A hand nut clamps a welding torch's neck. The nut's brass insert is at welding voltage, and the neck's outer collar must not be. This part keeps them apart while passing on the clamping force. Heights are from the underside of the collar's flange, downward.

- Collar: flange Ø36 with a 0.3 mm chamfer on its lower edge, body Ø30 below it.
- Insert: seat at 1 mm, in a recess of Ø40.6; below the seat a Ø33 bore, down to 3 mm. The way in is from above, through an M40 × 1.5 thread, about 38.4 mm inside.
- The part turns with the insert and stays in it when the neck is taken out.
- Clamping force: about 1 kN, tightened by hand.
- Temperature: estimated at 100 to 145 °C nearby at full duty, not yet measured.
- One per torch, 500 torches a year.

It must insulate, bear pressure and not creep when warm. Phenolic laminate does this in a 1 mm layer, where a soft plastic would slowly let the clamp loosen. It is turned to a flanged ring and glued into the insert.

- The flange is Ø38. It stands 1 mm beyond the collar's flange all round, which lengthens the path for leakage, and it passes through the insert's thread into the recess, with 0.2 mm to spare all round.
- The neck is Ø32.95 and goes 1.8 mm into the insert's bore. It centres the ring and lines the brass edge nearest the collar.
- The bore is 30.4 mm, so the collar slides through.

The force bears on a ring from Ø33 to 35.4, where the collar's chamfer begins: 1,000 N / 129 mm² = 7.8 MPa.

The laminate's limit is 120 °C, inside the estimated span. A heat run must settle whether it stays.

CAD program (FreeCAD, mm):

```python
"""Nut washer. z points up; the underside of the collar's flange is at z = -127."""

import FreeCAD as App
import Part
from FreeCAD import Vector

BOND = 0.05
SOCKET_FACE = -118
BRASS_D = 30


def half_section(corners):
    """The face of a round piece, from corners (diameter, z)."""
    points = [Vector(d / 2, 0, z) for d, z in corners]
    return Part.Face(Part.makePolygon(points + points[:1]))


PLUG_Z = (SOCKET_FACE - 5.5, SOCKET_FACE - 7, SOCKET_FACE - 9)  # undersides of three stacked flanges; the last is the collar's
INSULATING_D = 38
NUT_SEAT = SOCKET_FACE - 10
NUT_BORE = 33

bore, neck = BRASS_D + 0.4, NUT_BORE - BOND
profile = half_section([
    (bore, PLUG_Z[2] - 0.2),
    (bore + 2 * 0.2, PLUG_Z[2]),
    (INSULATING_D, PLUG_Z[2]),
    (INSULATING_D, NUT_SEAT),
    (neck, NUT_SEAT),
    (neck, NUT_SEAT - 1.8 + 0.3),
    (neck - 2 * 0.3, NUT_SEAT - 1.8),
    (bore, NUT_SEAT - 1.8),
])

result = profile.revolve(Vector(0, 0, 0), Vector(0, 0, 1), 360)
Part.show(result)
```
